In a carton turner, a rotary air actuator hangs under the yoke of a lifting cylinder. Their screw patterns don't match, so we need a part between them. Its centre lies on the lifting axis.

The yoke is 138 x 36 mm, with two M8 threads 44 mm apart on its long centreline. The actuator's back is flat, 240 x 120 mm, with four M8 threads at 190 x 50 mm, the 190 along the yoke. It must sit flat. Its screws can only be driven from the yoke's side.

Actuator and fork weigh about 10 kg and are lifted for every turned carton, so added mass counts. The actuator twists with up to 24 N m about the lifting axis.

Cold, damp air. 12 a year.

The two patterns fit on one flat bar, because the actuator's screws, 95 mm from the centre, lie well outside the yoke's end at 69. So the part is a piece of aluminium 6061-T6 flat bar, 80 x 10 mm, sawn to 220 mm. It weighs 0.46 kg; in steel it would be 1.4 kg.

It goes onto the yoke first, with two countersunk M8 screws. Their 20 mm countersinks are 5.5 mm deep and let the heads lie about 1 mm below the surface, so that the actuator sits flat. Then four M8 screws go through plain 9 mm holes, with their heads beside the yoke.

The twist of 24 N m loads the two yoke screws with 24 / 0.044 = 545 N each, which is little for M8.

Stainless screws in bare aluminium can corrode it in damp air, so the holes need a look at each service.

CAD program (CadQuery, mm):

```python
"""Turner adapter. The origin is its centre; Z points down, from the yoke to the actuator."""

import cadquery as cq

SIDES = (-1, 1)
CLEAR = {4: 4.5, 6: 6.6, 8: 9, 10: 11, 12: 13.5, 16: 17.5, 20: 22}  # ISO 273, medium
PAD_SINK_D = 20
YOKE_SCREWS = 44
ROTARY_SCREWS = (190, 50)
ADAPTER = (220, 80, 10)


adapter = (
    cq.Workplane("XY")
    .box(*ADAPTER)
    .faces(">Z")
    .workplane(origin=(0, 0, 0))
    .pushPoints([(s * YOKE_SCREWS / 2, 0) for s in SIDES])
    .cskHole(CLEAR[8], PAD_SINK_D, 90)
    .rarray(*ROTARY_SCREWS, 2, 2)
    .hole(CLEAR[8])
)

result = adapter
```
